Two lithium cells lie side by side under a sheet-metal clamp in a robot's base, and they must not rattle when the arm stops hard. We need something between clamp and cells that takes up the slack.

Datum is the middle of the clamp's flat underside. The cells' axes run along y at x ±8.5. Each cell is 50.5 mm long and between 16.5 and 17 mm in diameter. They rest on a plate 20.1 mm below the clamp, which leaves 3.1 to 3.6 mm over them. Two posts of 4.2 mm diameter stand at x ±19.2, y 0. The clamp's turned-down legs are at y ±25.7. The piece must stay on the clamp when a cell is changed. It is dry in there. Quantity: 400 a year.

The gap varies by 0.5 mm with the cells, so the piece has to be soft and thicker than the gap. Foam 5 mm thick is squeezed to 3.1 mm by the largest cells, which is 38%, and to 3.6 mm by the smallest, 28%. Both still press on the cells.

I cut it by laser from self-adhesive sheet, so it sticks to the clamp and stays there when the cells come out. It is 32 × 40 mm with 2 mm corners. The width covers the crests of both cells at ±8.5 mm and stops 1.1 mm short of the posts. The length bears on most of each cell and keeps clear of the clamp's legs. It needs no holes.

The model, in CadQuery:

```python
"""Battery pad. The middle of the clamp's underside is at (-18.5, 0, 5) here; the pad sticks to it with its face at z = 5, and the cells lie toward -z."""

import cadquery as cq

CELL_X = -18.5
BATTERY_PAD = (32, 40, 5)  # squeezed 38% by a cell of the largest size, 28% by the smallest

result = (
    cq.Workplane("XY", origin=(CELL_X, 0, 0))
    .box(*BATTERY_PAD, centered=(True, True, False))
    .edges("|Z")
    .fillet(2)
)
```
